In a 400 V cabinet, this part carries one hand-worked switch, with its back 119 mm behind the frame's uprights, and parts it from the switches above and below with an earthed screen. Measured from the middle of the switch's back, the uprights have M6 studs at ±108 mm across and ±106 mm up, the switch takes M5 screws from the front at ±80 and ±22.5 mm, its terminal covers are 174 mm high, and M5 pillars for the cable supports stand behind at ±40 and ±80 mm. Bare links pass 106 mm to each side and need 8 mm of air, guards above and below take M5 screws at ±60 mm, 16 mm forward, a signal plug leaves upward through a 19 mm grommet seat 7 mm to the right and 100 mm forward, and a hand may push the handle sideways with 200 N, 170 mm forward; 1,500 are needed a year.

The switch hangs behind its supports, so I fold a hat from one laser-cut blank of 2 mm galvanised steel: a web, two legs and two ears. The legs stand 180 mm apart, which leaves 3 mm above and below the terminal covers, and they are the earthed screens too.

The web is 188 mm wide, so the links pass 106 - 94 = 12 mm from its edges. The studs lie further out, so the ears widen to 240 mm. They do so 2 mm beyond the bend, which keeps the fold straight.

A 200 N push pulls on one pair of switch screws with 200 x 170/160 = 213 N. It acts in the plane of the legs, where they are stiff.

Holes of 6.4 mm take pressed M5 nuts for the switch and the guards, so each screw needs a tool on one side only. Beside the 19 mm grommet hole, two slots with a 6 mm web between them take a cable tie for the signal lead.

CAD program (CadQuery, mm):

```python
"""Switch plate."""

import cadquery as cq

CLEAR = {3: 3.2, 4: 4.5, 5: 5.5, 6: 7, 8: 9, 12: 13}  # holes for screws
CLINCH_HOLE = 6.4
CUT_R = 2
UPRIGHT_T = 2
TIE_SLOT = (4, 10)
TIE_SLOT_R = 1.5
COVER_Y = -419.5
COVER_T = 1.5
FLANGE_Y = COVER_Y + COVER_T  # front face of the uprights' flanges
SEAT_Y = FLANGE_Y + UPRIGHT_T  # their back, where plates and carriers sit
SWITCH_Y = -297  # back of the switches
PLATE_T, PLATE_HALF_W, PLATE_HALF_H, PLATE_EAR_X, PLATE_EAR = 2, 94, 90, 120, 28
STUD_X = 108
PLATE_STUD = 106
LEAD_TIE_X, LEAD_TIE_BAR = -30, 6  # where the signal lead is tied to the upper leg, and the web between the slots
GROMMET_HOLE = 19
LINK_GUARD_SCREWS = [(x, 16) for x in (-60, 60)]
SUPPORT_PILLARS = [(x, y) for x in (-40, 40) for y in (-80, 80)]
POLE_PITCH = 45
MOUNT_X = 80
MOUNTS = [(x, y) for x in (-MOUNT_X, MOUNT_X) for y in (-POLE_PITCH / 2, POLE_PITCH / 2)]
AUX_LEAD = (7, 100)  # x and z where the signal lead passes the upper leg


def round_bends(body, spots, r):
    """Round the edges along x that lie at the given (y, z), on both sides of the middle."""
    return (
        body.edges("|X")
        .filter(lambda e: (round(abs(e.Center().y), 3), round(e.Center().z, 3)) in spots)
        .fillet(r)
    )


def make_switch_plate():
    """A hat whose legs part one switch's room from the next.

    From the middle of the switch's back, x points right, y up and z forward.
    The names that end in _Y are depths in the cabinet, counted toward its rear.
    """
    rise, inside, edge = SWITCH_Y - SEAT_Y, PLATE_HALF_H, PLATE_HALF_H + PLATE_EAR
    outside = inside + PLATE_T

    half = [
        (edge, rise - PLATE_T),
        (edge, rise),
        (inside, rise),
        (inside, 0),
    ]
    back = [(outside, -PLATE_T), (outside, rise - PLATE_T)]
    outline = half + [(-y, z) for y, z in reversed(half)] + [(-y, z) for y, z in reversed(back)] + back
    plate = (
        cq.Workplane("YZ", origin=(-PLATE_HALF_W, 0, 0))
        .polyline(outline)
        .close()
        .extrude(2 * PLATE_HALF_W)
    )
    plate = round_bends(plate, [(inside, 0), (outside, rise - PLATE_T)], PLATE_T)
    plate = round_bends(plate, [(outside, -PLATE_T), (inside, rise)], 2 * PLATE_T)

    # ears
    ear_start = inside + 3 * PLATE_T
    ears = (
        cq.Workplane("XY", origin=(0, 0, rise - PLATE_T))
        .rarray(1, ear_start + edge, 1, 2)
        .rect(2 * PLATE_EAR_X, edge - ear_start)
        .extrude(PLATE_T)
        .edges("|Z")
        .fillet(CUT_R)
    )
    plate = plate.union(ears)

    # holes through the ears and the web
    top = cq.Workplane("XY", origin=(0, 0, rise))
    plate = plate.copyWorkplane(top).rarray(2 * STUD_X, 2 * PLATE_STUD, 2, 2).hole(CLEAR[6])
    plate = plate.copyWorkplane(top).pushPoints(MOUNTS).hole(CLINCH_HOLE)
    plate = plate.copyWorkplane(top).pushPoints(SUPPORT_PILLARS).hole(CLEAR[5])

    # holes through the legs
    upper_leg = cq.Workplane("XZ", origin=(0, inside, 0))
    plate = plate.copyWorkplane(upper_leg).pushPoints([AUX_LEAD]).hole(GROMMET_HOLE, PLATE_T)
    lower_leg = cq.Workplane("XZ", origin=(0, -outside, 0))
    plate = plate.copyWorkplane(lower_leg).pushPoints(LINK_GUARD_SCREWS).hole(CLINCH_HOLE)

    # two slots for a cable tie round the web between them
    tie_slots = (
        cq.Workplane("XZ", origin=(LEAD_TIE_X, inside, AUX_LEAD[1]))
        .rarray(1, LEAD_TIE_BAR + TIE_SLOT[0], 1, 2)
        .rect(TIE_SLOT[1], TIE_SLOT[0])
        .extrude(-PLATE_T)
        .edges("|Y")
        .fillet(TIE_SLOT_R)
    )
    return plate.cut(tie_slots)


result = make_switch_plate()
```
